A lifting carriage has two horizontal rails, one above the other, each 50 mm high and 40 mm deep. The lift chain pulls on the upper rail at its middle; most of the load hangs from the lower one. Between them, at mid-length, we need a strut that makes both work together.

From the lower rail's top face to the upper rail's underside is 140 mm. The rails' faces are in line. The chain pulls up with 1,910 N, 35 mm behind the rails' centreline. Assume all of it goes through the strut. The rails are 1,190 mm long and joined at their ends as well.

It will be welded in place and painted with the carriage. Two carriages a machine, 240 a year.

Without a strut, the upper rail would carry the chain's pull alone over its full length. The strut passes part of it to the lower rail, so it must hold in tension and also resist the chain's 35 mm offset.

I use a 60 x 40 x 3 tube in S235, sawn square to 140 mm. The 40 mm side matches the rails' depth, so nothing sticks out front or back. The 60 mm side lies along the rails and gives a longer weld.

Tension is 1,910 N on about 550 mm², or 3.5 MPa. The offset adds 67 N m on some 6,900 mm³, about 10 MPa. The tube is far stronger than it needs to be, but a 3 mm wall welds easily, and a short offcut costs little.

The part in CadQuery (millimetres):

```python
"""Upright."""

import cadquery as cq

GUIDE_TUBE_W, GUIDE_TUBE_H, GUIDE_TUBE_WALL, GUIDE_TUBE_R = 60, 40, 3, 4
RAIL_TUBE_W = 50
LOWER_RAIL_Z = 260
CARRIAGE_TOP = 500
UPRIGHT_L = CARRIAGE_TOP - LOWER_RAIL_Z - 2 * RAIL_TUBE_W

outer = (
    cq.Workplane("XY")
    .rect(GUIDE_TUBE_W, GUIDE_TUBE_H)
    .extrude(UPRIGHT_L)
    .edges("|Z")
    .fillet(GUIDE_TUBE_R)
)
inner = (
    cq.Workplane("XY")
    .rect(GUIDE_TUBE_W - 2 * GUIDE_TUBE_WALL, GUIDE_TUBE_H - 2 * GUIDE_TUBE_WALL)
    .extrude(UPRIGHT_L)
    .edges("|Z")
    .fillet(GUIDE_TUBE_R - GUIDE_TUBE_WALL)
)

result = outer.cut(inner)
```
